Seven radial keys lock the two discs of a wooden toy wheel to its hub. They are pushed in from outside, without glue.
Datum: the wheel's axis (r) and its middle plane (z, outward).
- Discs: z = 28 to 31 and −31 to −28, both slotted for the key out to r = 21. The inner disc's slots begin at r = 16, and its bore has a radius of 13.15 mm. The outer disc's slots open into a star-shaped hole, 18 mm in radius at the keys, through which keys and rings go in as one piece.
- Seven roller carriers stand between the discs and keep them 56 mm apart.
- Three rings of 17.5 mm radius, 3 mm thick, begin at z = −13.5, −8.5 and 19. Their slots are open outward from r = 13.5.
- A fixed tube of 9 mm radius fills the centre up to z = −14.5, and a hub flange of 8.5 mm radius lies between the two inner rings. A screwdriver passes along the axis.
- The discs must be held both ways along the axis.
- Stall torque 0.17 N m and side thrust 3.1 N, shared by seven.
- 280,000 a year.

At this number even one screw per key would cost too much, so the key locks itself. It is a flat 3 mm plywood blade, laser-cut, that runs through both discs.

Its nose lies on the outer disc out to r = 28. At the other end a shoulder rests on the inner disc, and a spring hook passes through the bore and catches behind it with 0.15 mm of play. The carriers keep the outer disc from moving inward. The hook is about 14 mm long and 1.5 mm wide (r = 11.5 to 13). Above it the blade reaches in to r = 9.8, so that its notches hold the two inner rings 3.7 mm deep. A slit with a round end frees it, so the notch is not sharp. The corners of its barb, 1.5 mm to either side of the blade's middle, meet the round bore at r = √(13.15² − 1.5²) = 13.06. The barb reaches r = 13.55, so it must bend 0.49 mm to pass, a strain of 3 × 0.49 × 1.5 / (2 × 14.15²) = 0.55 %. Birch breaks in bending at about 0.8 %. A hook 3.2 mm wide with its barb at r = 13.7 would have to bend 0.64 mm, a strain of about 1.5 %, or 1.2 % if it were tapered, and would be likely to crack. Even 0.55 % is much for plywood and is to be tested.

Three notches, 2.9 mm wide, grip the rings. Stall torque loads each key there with about 170 / (7 × 15.5) = 1.6 N. The inner edge stays at r = 9.5 or more, clear of tube, flange and screwdriver. The nose is rounded, because it is the car's widest point.

The model, in build123d:

```python
"""Spoke. The radial key: its nose lies on the outer disc and its hook catches behind the inner one, so the discs and the carriers between them are held both ways.
Drawn flat: x is the wheel's r, y is the wheel's z, and the sheet's thickness runs along the program's z."""

import math
from build123d import *

T = 3  # plywood
FIT = 0.1  # slots are so much smaller than their tabs; T and the kerf are set to each batch of sheet
LEAD_IN = 0.5  # chamfer on the corners of tabs and the mouths of slots
DISC_Z = 28  # inner face
SPOKE_R = (9.5, 21)
SPOKE_TAB_R = 16
HOOK_R, HOOK_STEP, HOOK_BARB, HOOK_ROOT, HOOK_SLIT = (11.5, 13), 1.7, 0.55, -17, 1.2  # a spoke's spring hook, which catches behind the inner disc; the step leads to the wider blade above it
SPOKE_NOSE_R, SPOKE_CROWN = 28, (19, 35)
RING_LAP = 13.5
RING_Z = 19
DRIVE_RING_Z = -13.5  # the inner of the two
HUB_FLANGE = 2
DRIVE_RINGS_Z = (DRIVE_RING_Z, DRIVE_RING_Z + T + HUB_FLANGE)


def ply(start):
    """The span that a sheet fills."""
    return (start, start + T)


def tight(span):
    return (min(span) + FIT / 2, max(span) - FIT / 2)


def block(xs, ys, mode=Mode.ADD):
    with Locations((sum(xs) / 2, sum(ys) / 2)):
        return Rectangle(abs(xs[1] - xs[0]), abs(ys[1] - ys[0]), mode=mode)


def notch(xs, ys):
    return block(xs, ys, Mode.SUBTRACT)


def lead_in(*spots):
    """Chamfers the plate's corners at these spots."""
    chamfer([corner for corner in vertices() if any(math.dist((corner.X, corner.Y), spot) < FIT for spot in spots)], LEAD_IN)


def ease(feature):
    """Gives a lead-in to each outer corner that a tab or an open slot has made."""
    plate, steps = face(), [end for edge in edges() if edge.length < LEAD_IN for end in edge.vertices()]
    outer = lambda corner: sum(plate.is_inside(Vector(corner) + polar(FIT, 30 * k + 7)) for k in range(12)) < 5
    lead_in(*[(corner.X, corner.Y) for corner in vertices() if feature.distance_to(corner) < 0.01 and corner not in steps and outer(corner)])


def lap(xs, ys):
    """An open slot with a flared mouth."""
    ease(notch(xs, ys))


def polar(radius, angle):
    return (radius * math.cos(math.radians(angle)), radius * math.sin(math.radians(angle)))


(inner, outer), (back, front), rim, seat = SPOKE_R, HOOK_R, DISC_Z + T, DRIVE_RINGS_Z[1] + T
catch = -rim - 0.15
hook = [(back - HOOK_STEP, HOOK_ROOT + HOOK_STEP), (back, HOOK_ROOT), (back, catch - 2.8), (front - 0.5, catch - 2.8), (front + HOOK_BARB, catch - 0.5), (front + HOOK_BARB, catch), (front, catch),
        (front, HOOK_ROOT), (front + HOOK_SLIT, HOOK_ROOT), (front + HOOK_SLIT, -DISC_Z)]
with BuildPart() as spoke:
    with BuildSketch():
        with BuildLine():
            Polyline((inner, RING_Z + T), (inner, RING_Z - 3), (RING_LAP, RING_Z - 7), (RING_LAP, seat + 6), (back - HOOK_STEP, seat + 3), *hook,
                     (SPOKE_TAB_R, -DISC_Z), (SPOKE_TAB_R, -rim), (outer, -rim), (outer, rim), (SPOKE_NOSE_R, rim))
            ThreePointArc((SPOKE_NOSE_R, rim), (SPOKE_NOSE_R - 4, SPOKE_CROWN[1] - 0.7), SPOKE_CROWN)
            ThreePointArc(SPOKE_CROWN, (inner + 2.3, rim - 1), (inner, RING_Z + T))
        make_face()
        with Locations((front + HOOK_SLIT / 2, HOOK_ROOT)):
            Circle(HOOK_SLIT / 2, mode=Mode.SUBTRACT)
        lead_in((SPOKE_TAB_R, -rim), (outer, -rim))
        notch((0, RING_LAP), tight(ply(RING_Z)))
        lead_in((inner, RING_Z))
        for z in DRIVE_RINGS_Z:
            lap((0, RING_LAP), tight(ply(z)))
    extrude(amount=T)

result = spoke.part
```
